Please design the clip that holds a drone's folded arm during transport. The arm, a stiff carbon tube of 52 mm, carries a rubber collar, 58 mm in diameter and 40 mm long, which swings in from outboard and must snap home and pull free by hand.

Take the collar's axis as datum. The frame beam's flat outer face lies 93 mm inboard, parallel to the axis within 4 degrees. It has two M5 threads on a line square to the axis, 56.2 and 115.8 mm to one side of it. The collar comes in about 4.5 degrees off square to that face, from the threads' side. The same clip is used upright on the front arms and upside down on the rear ones.

The arm weighs about 5.5 kg and its centre of mass is 3.5 times as far from the pivot as the collar. A 0.5 g sideways jolt therefore pulls at the clip with about 95 N. It lives outdoors in sun, mud and farm chemicals. We need 80,000 a year.

The jaws have to spring, and the collar stands well away from its screws, so I mould clip and bracket as one piece in PA6-GF30.

The seat is 58 mm across to match the rubber. The throat closes to 54 mm, 2 mm a side, so the collar is squeezed on its way in and held behind the lips. The mouth flares outboard to guide a badly aimed arm. Whether it holds at 95 N and still opens easily by hand is to be tested.

A strut 26 mm wide runs from the jaws down to a 4.5 mm foot on the beam, with two 5.5 mm holes 59.6 mm apart. A 3.5 mm web along one edge stiffens jaws and strut. With the web on one side only, everything but the drilled screw holes draws in one direction, without slides.

The part in build123d (millimetres):

```python
"""Arm clip. Takes the collar of a folded arm; its jaws face the way it swings in, and close 2 a side behind the rubber."""

import math
from build123d import *

BEAM_OUT = 222
COLLAR_D = 58
CLIP_X = 315
CLIP_DROP = 86
CLIP_W = 26
CLIP_PITCH = 59.6
CLIP_LEAN = 4.5
CLIP_BITE = 2
ADD = Mode.ADD
CUT = Mode.SUBTRACT
SIDE = Plane((0, 0, 0), (1, 0, 0), (0, -1, 0))  # sketch x, z; rises toward -y


def tan(angle):
    return math.tan(math.radians(angle))


def turned_over(face):
    return -face if face.inner_wires() else Face(Wire([edge.reversed() for edge in reversed(face.outer_wire().order_edges())]))


def outline(points, radius=0):
    """A polygon with round corners; a third number is that corner's own radius."""
    corners = []
    for last, p, following in zip(points[-1:] + points, points, points[1:] + points[:1]):
        r, at = p[2] if len(p) > 2 else radius, Vector(p[:2])
        back, on = ((Vector(q[:2]) - at).normalized() for q in (last, following))
        lead = r / tan(back.get_angle(on) / 2) if r else 0
        corners.append((at + back * lead, at + on * lead, -back))
    edges = []
    for (start, end, way), following in zip(corners, corners[1:] + corners[:1]):
        edges += [Edge.make_tangent_arc(start, way, end)] if start != end else []
        edges += [Edge.make_line(end, following[0])] if end != following[0] else []
    face = Face(Wire(edges))
    return face if face.normal_at().Z > 0 else turned_over(face)


def discs(d, *places):
    with BuildSketch(mode=Mode.PRIVATE) as s:
        with Locations(*(places or [(0, 0)])):
            Circle(d / 2)
    return s.sketch


def pad(sketch, z0, z1, draft=1.0, on=Plane.XY, mode=ADD):
    """Draws the sketch from height z0 to z1, narrowing by the draft angle."""
    way = math.copysign(1, z1 - z0)
    faces = [(face if face.normal_at().Z * way > 0 else turned_over(face)).moved(on.location * Pos(0, 0, z0)) for face in sketch.faces()]
    return extrude(faces, abs(z1 - z0), on.z_dir * way, taper=draft, mode=mode)


def pocket(sketch, z0, z1, draft=1.0, on=Plane.XY):
    pad(sketch, z0, z1, draft, on, CUT)


def turned(profile, on=Plane.XY, mode=ADD, radius=0):
    """Revolves an outline of (radius, height) about the plane's normal."""
    section = outline(profile, radius).moved(on.location * Plane.XZ.location)
    return revolve(section, Axis(on.origin, on.z_dir), mode=mode)


def drilled(at, along, d, depth, **more):
    return dict(at=tuple(Vector(at)), along=tuple(Vector(along).normalized()), d=d, depth=depth, **more)


def drill(plan):
    """Cuts a list of drilled, reamed and tapped holes."""
    cutters = []
    for h in plan:
        r, plane = h.get("ream", h["d"]) / 2, Plane(h["at"], z_dir=h["along"])
        mouth = [(h["tap"] / 2, -1), (h["tap"] / 2, h["tap_depth"]), (r, h["tap_depth"])] if "tap" in h else [(r, -1)]
        cutters.append(turned([(0, -1), *mouth, (r, h["depth"]), (0, h["depth"] + r / tan(59))], plane, Mode.PRIVATE))
    add(cutters, mode=CUT)


CLIP_FOOT = BEAM_OUT - CLIP_X
CLIP_HOLES = [drilled((CLIP_FOOT + 4.4, 0, -CLIP_DROP + z), (-1, 0, 0), 5.5, 6) for z in (-CLIP_PITCH / 2, CLIP_PITCH / 2)]
machined = True

seat, back = COLLAR_D / 2, -CLIP_W / 2
low = -CLIP_DROP - CLIP_PITCH / 2 - 8
throat = seat - CLIP_BITE
mouth = discs(COLLAR_D) + outline([(0, -throat), (12, -throat), (21, -seat - 2), (21, seat + 2), (12, throat), (0, throat)])
jaws = outline([(18, -seat - 2.6, 1), (18, seat + 2.6, 1), (-13, seat + 4.8, 20), (-seat - 4.6, 12, 20), (-seat - 4.6, -12, 20), (-13, -seat - 4.8, 20)])
strut = outline([(-seat - 2, 6.5), (CLIP_FOOT, -42, 5), (CLIP_FOOT, low, 1), (CLIP_FOOT + 4.5, low, 1), (CLIP_FOOT + 4.5, -43.5, 1.5), (-seat - 2, 1)])
web = outline([(17, -37, 2), (17, 37, 2), (-15, 43, 12), (-37, 29, 12), (-48, -1), (CLIP_FOOT + 1, -41), (CLIP_FOOT + 1, low + 1), (CLIP_FOOT + 10, low + 1, 2), (-56, -62, 20), (-14, -43, 12)])
with BuildPart() as p:
    pad(web, back, back + 3.5, 1, SIDE)
    pad(jaws.rotate(Axis.Z, -CLIP_LEAN), back, -back, 0.6, SIDE)
    pad(strut, back, -back, 0.6, SIDE)
    pocket(mouth.rotate(Axis.Z, -CLIP_LEAN), -back, back, 0.6, SIDE)
    if machined:
        drill(CLIP_HOLES)

result = p.part
```
